This gear drives a cleaning robot's bristle roller and carries that end of it. Heights are along its axis, from the end that faces the roller. It sits in two ball bearings: 10 x 15 x 4 mm at height 1 to 5, and 4 x 7 x 2.5 mm at 9 to 11.5. Between them, from 5.8 to 8.8, a 34-tooth wheel of module 0.6 and shift -0.3 drives it at 17.4 mm centres, and it needs 24 teeth. The roller has a square peg, 5.5 mm across flats at its root and 5.3 mm long, which an owner pushes in by feel after clearing hair. It tapers by 0.6 degrees a side toward its tip. Speed is about 1,170 rpm, torque 0.04 N m, and 0.15 N m in a jam. 200,000 a year, greased.

Gear, shaft and coupling are one moulding, so nothing has to be pressed together or can work loose. Acetal gives accurate journals and good teeth. A jam puts 0.15 / 0.0072 = 21 N on a tooth 3 mm wide, about 30 MPa at the root.

The large journal is 10 mm because the square socket lies inside it. The socket is 5.62 mm across flats at its mouth and 6.5 mm deep, and tapers as the peg does. Its corners come within about 1 mm of the journal's surface, so an 8 mm journal would leave no wall. A flared mouth, 0.3 mm deep, helps the peg find its way in.

On the other side of the teeth the shaft drops to 4 mm for the small bearing. Shoulders at heights 5 and 9 rest against the bearings' inner rings and fix the gear endwise. The small journal ends at 11.2, 0.3 mm inside its bearing, so its end can't rub on the housing.

The model, in build123d:

```python
"""Roller gear."""

import math
from build123d import *

DEEP = 0.6
PLAY = 0.3
ROLLER_GEAR = (0.6, 24, 0.3)
BACKLASH = 0.05
FACE = 3
TIER = 3.5
FIRST_TIER = 2.3
PEG_AF = 5.5
BIG_BEARING, BIG_Z, SMALL_BEARING, SMALL_Z = (10, 15, 4), 1, (4, 7, 2.5), 9  # 6700 and MR74: bore, outside, width
JOURNAL_END = SMALL_Z + SMALL_BEARING[2] - PLAY  # the roller gear ends inside its small bearing


def slope(degrees):
    return math.tan(math.radians(degrees))


def polar(r, degrees, about=(0, 0)):
    return about[0] + r * math.cos(math.radians(degrees)), about[1] + r * math.sin(math.radians(degrees))


def tier(k):
    return FIRST_TIER + k * TIER


def outline(points, z, grow=0, r=0):
    """A polygon, given anticlockwise, grown outward and with its corners rounded."""
    corners, p = [], [Vector(*q, z) for q in points]
    for a, b, c in zip(p[-1:] + p, p, p[1:] + p):
        u, v = (b - a).normalized(), (c - b).normalized()
        turn = math.atan2(u.cross(v).Z, u.dot(v))
        tip = b + Vector(u.Y + v.Y, -u.X - v.X) * (grow / (1 + u.dot(v)))
        radius = max(r + grow * math.copysign(1, turn), 0.2) if r else 0
        run = radius * math.tan(abs(turn) / 2)
        corners.append((tip - u * run, tip + (v - u).normalized() * radius * (1 / math.cos(turn / 2) - 1), tip + v * run))
    edges = []
    for this, following in zip(corners, corners[1:] + corners):
        edges += ([Edge.make_three_point_arc(*this)] if r else []) + [Edge.make_line(this[2], following[0])]
    return Wire(edges)


def slab(points, z0, z1, draft=0, r=0, grow=0):
    if not draft:
        return Solid.extrude(Face(outline(points, z0, grow, r)), (0, 0, z1 - z0))
    return Solid.make_loft([outline(points, z0, grow, r), outline(points, z1, grow - abs(z1 - z0) * slope(draft), r)], ruled=True)


def section(points, y=0):
    """A face in an XZ plane. A corner marked "arc" is a point on an arc between its neighbours."""
    edges, p, k = [], [Vector(q[0], y, q[1]) for q in points + points[:1]], 0
    while k < len(points):
        step = 2 if "arc" in points[(k + 1) % len(points)] else 1
        edges.append(Edge.make_three_point_arc(*p[k:k + 3]) if step == 2 else Edge.make_line(*p[k:k + 2]))
        k += step
    return Face(Wire(edges))


def turned(points, start=0, end=360, at=(0, 0)):
    return Pos(*at) * Rot(0, 0, start) * Solid.revolve(section(points), end - start, Axis.Z)


def ngon(n, af, turn=0):
    return [polar(af / 2 / math.cos(math.pi / n), turn + (k + 0.5) * 360 / n) for k in range(n)]


def teeth(gear, z):
    """The face of an involute gear of 20 degrees, with a tooth on +x."""
    m, n, shift = gear
    pitch, pressure = m * n / 2, math.radians(20)
    base, tip, root = pitch * math.cos(pressure), pitch + m * (1 + shift), pitch - m * (1.25 - shift)
    involute = lambda a: math.tan(a) - a
    half = lambda r: math.degrees((m * (math.pi / 2 + 2 * shift * math.tan(pressure)) - BACKLASH) / (2 * pitch) + involute(pressure) - involute(math.acos(min(base / r, 1))))
    low, edges = max(base, root), []
    for k in range(n):
        at = lambda r, s, k=k: (*polar(r, 360 * k / n + s * half(r)), z)
        flank = [low, (low + tip) / 2, tip]
        edges += [Edge.make_three_point_arc(*(at(r, s) for r in flank)) for s in (-1, 1)]
        edges += [Edge.make_line(at(tip, -1), at(tip, 1)), Edge.make_line(at(root, 1), at(root, -1, k + 1))]
        edges += [Edge.make_line(at(root, s), at(low, s)) for s in (-1, 1) if low > root]
    return Face(Wire(edges))


(big, _, big_wide), (small, _, _) = BIG_BEARING, SMALL_BEARING
shoulder, end = BIG_Z + big_wide, JOURNAL_END
with BuildPart() as gear:
    extrude(teeth(ROLLER_GEAR, tier(1)), amount=FACE, dir=(0, 0, 1))
    add(turned([(0, 0), (big / 2 - 0.3, 0), (big / 2, 0.6), (big / 2, shoulder), (big / 2 + 0.6, shoulder), (big / 2 + 0.6, tier(1) + 1),
                (small / 2 + 0.4, tier(1) + 1), (small / 2 + 0.4, SMALL_Z), (small / 2, SMALL_Z), (small / 2, end - 0.4), (small / 2 - 0.3, end), (0, end)]))
    add([slab(ngon(4, PEG_AF + 0.12), 0, 6.5, DEEP), slab(ngon(4, PEG_AF + 0.7), 0, 0.4, 45, 1)], mode=Mode.SUBTRACT)

result = gear.part
```
